- Four of these in a case lid hold a 200 mm silicon wafer (0.52 N) down on its seat, so that it doesn't rattle whichever way up the case is carried.
- Datum: mouth of the socket in the lid, z up. The socket is oblong, 2.8 mm radially × 1.8 mm, 3 mm deep.
- The wafer's polished front lies 2.475 mm below the datum with the lid right down. Play in the catch and hinges lets the shut lid rise by up to 0.3 mm at the sockets. Its edge is 3 mm outward of the socket's centre, ±0.5 mm.
- Only the outer 6 mm of the front may be touched, without scratching.
- Room along the rim: 13 mm to either side of the socket; a sensor lead passes beyond that.
- The wafer may be at 100 °C.
- Must pull out for replacement and not turn in the socket.
- 4,000 a year.

Holding without rattle means pressing at every tolerance, so the part has to be a spring that doesn't scratch. A polyester elastomer of 63 Shore D does both and stands 100 °C.

Two wings reach along the rim, 21 mm over their tips. Unloaded, the tips hang 3.175 mm below the socket's mouth, 0.7 mm further than the wafer allows with the lid right down. They push the lid up through its play, which takes up to 0.3 mm and leaves 0.4 mm. The lid also bows a little, but only under the wings' own push, so they are always bent. The wings are 4 mm wide and 1.3 mm thick at the tips. Only the last 1.5 mm of each touches the wafer, at most 4.6 mm in from its edge, or 5.1 mm with the wafer shifted.

The stem has three barbs, 3.1 × 2.1 mm at their widest. That is 0.3 mm over the socket, so they crush in and hold, yet a firm pull frees them. The oblong shape stops turning. At 2.7 mm long the stem doesn't bottom.

The mould parts along the wings, with the gate on the stem's hidden end.

The model, in FreeCAD:

```python
"""Cushion."""

import math

import FreeCAD as App
import Part
from FreeCAD import Vector

WAFER_T = 0.725
SEAM_Z = 10.5
SEAT_Z = -2
BOSS_FOOT = 1.2
SOCKET_L = 2.8
SOCKET_W = 1.8
WING_SPAN, WING_W, WING_T, WING_PRELOAD = 21, 4, 1.3, 0.7
HUB_W, HUB_T, TIP_W = 4, 1.5, 1.5
STEM_H, STEM_BARBS, STEM_GRIP, STEM_TAPER = 2.7, 3, 0.3, 15  # barbs that crush into the socket
WAFER_Z = SEAM_Z + SEAT_Z + WAFER_T

tip, hub = WING_SPAN / 2, HUB_W / 2
drop = SEAM_Z + BOSS_FOOT - WAFER_Z + WING_PRELOAD  # free height: the wafer bends the wings back
half = [(hub, -HUB_T), (tip - TIP_W, -drop), (tip, -drop),
        (tip, WING_T - drop), (tip - TIP_W, WING_T - drop), (hub, 0)]
outline = half + [(-x, z) for x, z in reversed(half)]
points = [Vector(x, -WING_W / 2, z) for x, z in outline]
wings = Part.Face(Part.makePolygon(points + points[:1])).extrude(Vector(0, WING_W, 0))

# each barb is a tapered slot, long in y: a straight middle between two half cones
barb_h = STEM_H / STEM_BARBS
r1 = (SOCKET_W + STEM_GRIP) / 2
r2 = r1 - barb_h * math.tan(math.radians(STEM_TAPER))
straight = SOCKET_L - SOCKET_W
barbs = []
for k in range(STEM_BARBS):
    z = k * barb_h
    points = [Vector(x, -straight / 2, h)
              for x, h in ((-r1, z), (r1, z), (r2, z + barb_h), (-r2, z + barb_h))]
    middle = Part.Face(Part.makePolygon(points + points[:1])).extrude(Vector(0, straight, 0))
    end = Part.makeCone(r1, r2, barb_h, Vector(0, straight / 2, z), Vector(0, 0, 1), 180)
    barbs += [middle, end, end.rotated(Vector(0, 0, 0), Vector(0, 0, 1), 180)]

result = wings.multiFuse(barbs).removeSplitter()
Part.show(result)
```
